Design the large wheel of a 2.5:1 belt stage that drives a robot joint's reducer; each robot has two such stages, making 100 wheels a year. The small wheel has 16 HTD 5M teeth and one flange, on the reducer's side, at 105.8 mm centres with a belt 355 mm long and 9 mm wide. That flange's inner face lies 10 mm in from the plane of the reducer shaft's tip; the small wheel is held by a set screw, and has 1 mm free between it and the wall on the reducer's side. The reducer's hollow shaft is 28 mm in diameter, with two flats 26.4 mm across over its last 11 mm and a groove for a 28 × 1.5 circlip ending 3.5 mm from its tip; cables leave there, so nothing may stand beyond the tip. It transmits 7 N m at peak, at up to 400 rpm.

A ratio of 2.5 to a 16-tooth wheel gives 40 teeth, and a tip diameter of 62.5 mm. At the 31.8 mm pitch radius, 7 N m is a belt pull of 220 N, light work for 6061.

The wheel is turned, then the teeth and the flats of the bore are milled. The toothed face is 10 mm wide for the 9 mm belt. One 1 mm flange stands on the outer side; with the small wheel's flange on the reducer's side, the belt can't wander off either way. With the small wheel's flange 10 mm in from the shaft's tip, though, the two flanges would be only 9 mm apart along the axis, which would leave the 9 mm belt no side play, and a belt slightly over width would rub on both. The small wheel's designer is therefore asked to set it 0.5 mm nearer the reducer on its shaft, with its flange 10.5 mm in, which makes the gap 9.5 mm and leaves 0.5 mm to the wall. The teeth of this wheel reach 11 mm in, so they carry the belt's full width wherever it runs in that gap.

Two flats in the bore carry the torque, so there is no key or set screw to work loose. They are 26.5 mm apart, which leaves 0.1 mm to slide on. A recess, 40 mm across and 3.5 mm deep, sinks the circlip below the face. That leaves 7.5 mm of hub on the flats, and the wheel ends level with the shaft.

The part in CadQuery (millimetres):

```python
"""Shoulder pulley."""

import math
import cadquery as cq

BREAK = 0.5
SLIP = 0.04
RUN = 0.1
SHAFT_D = 28
SHAFT_FLAT = 0.8
PULLEY_RECESS = 3.5
BELT_PITCH = 5
BELT_CORD = 0.57
PULLEY_WIDTH = 11
PULLEY_FLANGE = 1
JOINT_TEETH = 40


def pulley_d(teeth):
    return teeth * BELT_PITCH / math.pi - 2 * BELT_CORD


def two_flats(d, across, height):
    flats = cq.Workplane("XY").box(d, across, height, centered=(True, True, False))
    return cq.Workplane("XY").circle(d / 2).extrude(height).intersect(flats)


def pulley(teeth, recess_d):
    """HTD 5M, with one flange; its mate has the flange on the other side."""
    r = pulley_d(teeth) / 2
    body = (
        cq.Workplane("XZ")
        .polyline([
            (r + 2, 0),
            (r + 2, PULLEY_FLANGE),
            (r, PULLEY_FLANGE),
            (r, PULLEY_WIDTH),
            (0, PULLEY_WIDTH),
            (0, PULLEY_RECESS),
            (recess_d / 2, PULLEY_RECESS),
            (recess_d / 2, BREAK),
            (recess_d / 2 + BREAK, 0),
        ])
        .close()
        .revolve(360, (0, 0), (0, 1))
    )

    # A round root, with straight flanks that open towards a larger circle outside the rim
    root_x, root_r = -0.55, 1.6
    mouth_x, mouth_r = 2, 1.9
    lean = math.asin((mouth_r - root_r) / (mouth_x - root_x))
    x0, y0 = root_x - root_r * math.sin(lean), root_r * math.cos(lean)
    x1, y1 = mouth_x - mouth_r * math.sin(lean), mouth_r * math.cos(lean)
    groove = (
        cq.Workplane("XY", origin=(0, 0, PULLEY_FLANGE))
        .moveTo(x1, y1)
        .lineTo(x0, y0)
        .threePointArc((root_x - root_r, 0), (x0, -y0))
        .lineTo(x1, -y1)
        .close()
        .extrude(PULLEY_WIDTH - PULLEY_FLANGE)
        .val()
    )
    grooves = (
        cq.Workplane("XY")
        .polarArray(r, 0, 360, teeth)
        .eachpoint(lambda loc: groove.moved(loc), True)
    )
    return body.cut(grooves)


across, recess_d = SHAFT_D - 2 * SHAFT_FLAT + RUN, SHAFT_D + 12
wheel = pulley(JOINT_TEETH, recess_d).cut(two_flats(SHAFT_D + SLIP, across, PULLEY_WIDTH))

result = wheel
```
